Turning a motor's screw must open and close both jaws of a small gripper together. The part asked for here rides on the screw and moves the jaws' levers; 100 a year.

Take the screw's axis and the level of the two lever pins as datum. The screw is steel, Tr8 x 2. The pins are 3 mm hardened steel, one on each side, and cross the part at right angles to the screw. As the levers swing, each pin's centre moves between 10.0 and 11.8 mm from the axis. The links that hold the pins stand 12.4 mm apart and run along both faces of the part.

Travel is 13 mm. At its ends, 12 mm above the pins' level and 6.5 mm below it are free; sideways there is 21 mm each way. At full grip each pin loads the part with 555 N toward the jaws. A stroke takes 0.9 s, with grease at assembly only.

Steel slides on this part in two places, the thread and the pins, with grease only at assembly. Phosphor bronze suits both, so one block does the whole job without bushes. It is milled in two set-ups and its trapezoidal thread tapped in a jig.

The block is 31 mm wide, 13 high and 12 thick. The links, 12.4 mm apart, thus guide its faces and stop it from turning with the screw.

Each pin runs in a slot 3.1 mm high that lets its centre move from 9.7 to 12.3 mm, a little more than the levers need. A plain hole would jam, because the levers swing in an arc.

The slots lie low in the block: 4.5 mm reach below the pins, which leaves 2 mm free at the end of travel, and 8.5 above. The full height carries 6.5 turns of thread. At 1,110 N their flanks see about 8 MPa. The pins press harder, as each touches its slot's flat side only along a line: 555 N over 12 mm gives a peak of about 890 MPa (Hertz), more than the bronze takes without yielding. It gives way until the line is about 0.1 mm wide, where the mean is 555/(0.1 x 12) = 460 MPa. That dent is only 0.001 mm deep, and at full grip the jaws stand still, so the pins don't slide under this load.

CAD program (build123d, mm):

```python
"""Drive nut."""

from types import SimpleNamespace as Sizes
from build123d import *

TIP_T = 12
LEVER_PIN_D = 3
SCREW_LEAD = 2
PITCH = {2.5: 0.45, 3: 0.5, 4: 0.7, 5: 0.8, 6: 1, 8: 1.25, 10: 1.5, 16: 1.5, 25: 1.5}
DOWN = (Align.CENTER, Align.CENTER, Align.MAX)
Z = Vector(0, 0, 1)


def spots(points, out=Z):
    """Mouths of holes; each plane's z points out of the hole."""
    return [Plane(tuple(p), z_dir=out) for p in points]


def tapped(mouths, m, thread, through=False, bore=None, pitch=None):
    pitch = pitch or PITCH[m]
    depth = thread if through else thread + 2 * pitch
    return Sizes(mouths=mouths, d=round(m - pitch, 2), depth=depth, through=through, ream=False, sink=0, bore=bore, tap=m, thread=thread, pitch=pitch)


def drill(*sets):
    """Cuts sets of holes in the part that is being built."""
    for h in sets:
        with Locations(*[mouth.offset(0.5) for mouth in h.mouths]):
            Cylinder((h.tap if h.tap and h.through else h.d) / 2, h.depth + 0.5, align=DOWN, mode=Mode.SUBTRACT)
            if h.tap and not h.through:
                Cylinder(h.tap / 2, h.thread + 0.5, align=DOWN, mode=Mode.SUBTRACT)
            if h.bore:
                Cylinder(h.bore[0] / 2, h.bore[1] + 0.5, align=DOWN, mode=Mode.SUBTRACT)
            if h.sink:
                Cone(1, h.sink / 2 + 0.5, h.sink / 2 - 0.5, align=DOWN, mode=Mode.SUBTRACT)


NUT, NUT_BELOW, NUT_SLOT = (31, TIP_T, 13), 4.5, (9.7, 12.3)
NUT_HOLE = tapped(spots([(0, 0, NUT[2] - NUT_BELOW)]), 8, NUT[2], through=True, pitch=SCREW_LEAD)

with BuildPart() as nut:
    with BuildSketch(Plane.XZ):
        with Locations((0, NUT[2] / 2 - NUT_BELOW)):
            RectangleRounded(NUT[0], NUT[2], 2)
        with GridLocations(sum(NUT_SLOT), 0, 2, 1):
            SlotCenterToCenter(NUT_SLOT[1] - NUT_SLOT[0], LEVER_PIN_D + 0.1, mode=Mode.SUBTRACT)
    extrude(amount=TIP_T / 2, both=True)
    drill(NUT_HOLE)

result = nut.part
```
